- Power contact on the front of a cleaning robot; a docking station's spring contact presses on it to charge the battery.
- Carries 35 A for up to two hours, through a cable lug on one of its two fixings.
- Datum: centre of a flat plastic holder, 150 × 86 mm with a 3 mm wall. The part is centred 26.5 mm above or below it; both places are used.
- M4 fixings pass the holder 45 mm to each side of the part's middle. Nothing may stand out of the contact face.
- Two pilot contacts, 11 mm high, lie on the holder's centre line. Keep at least 8 mm to them.
- The robot may arrive some way off to the side.
- Damp air, detergent mist, thousands of dockings.
- 3,000 a year.

A robot that arrives off to one side calls for a long target, so the strip is 128 mm wide on a 150 mm holder. At 20 mm high it stays 11 mm from the pilot contacts.

Copper keeps it cool. From the lug's stud to the far end is 109 mm through 61 mm² of metal, about 31 µΩ, so 35 A produces only 0.04 W. The heat that matters arises at the touching surfaces. Bare copper would tarnish there, so the strip gets 10 µm of nickel.

It is laser cut from 3.04 mm sheet with 4 mm corners and tumbled, so the dock's spring contact meets no sharp edge. The thickness also holds two clinch studs, pressed into 4 mm holes from the front and flush there. Screws through the face would leave heads or recesses in the contact's path.

Its two ends are alike, so one piece fits above and below the centre.

The model, in build123d:

```python
"""Long contact. The origin is the middle of its back, 26.5 mm above or below the holder's centre; z points out of the holder, toward the dock."""

from functools import cache
from build123d import *

LONG_CONTACT = (128, 20)
MEDIUM = 3.04
Z = Vector(0, 0, 1)
SIDES = (-1, 1)


def rect(w, h, x=0, y=0):
    return [(x - w / 2, y - h / 2), (x + w / 2, y - h / 2), (x + w / 2, y + h / 2), (x - w / 2, y + h / 2)]


def rod(point, way, d, length):
    return Solid.make_cylinder(d / 2, length, Plane(point, z_dir=way))


def holes(points, way, d, depth):
    add([rod(p, way, d, depth) for p in points], mode=Mode.SUBTRACT)


def outline(plane, points, corner=0):
    with BuildSketch(plane) as sketch:
        Polygon(*points, align=None)
        if corner:
            fillet(sketch.vertices(), corner)
    return sketch.sketch


STUD_STEP = {"Long contact": 45, "Short contact": 18}


def contact(name, size):
    with BuildPart() as strip:
        extrude(outline(Plane.XY, rect(*size), 4), amount=MEDIUM)
        holes([(s * STUD_STEP[name], 0, 0) for s in SIDES], Z, 4, MEDIUM)
    return strip.part


@cache
def make_long_contact():
    return contact("Long contact", LONG_CONTACT)


result = make_long_contact()
```
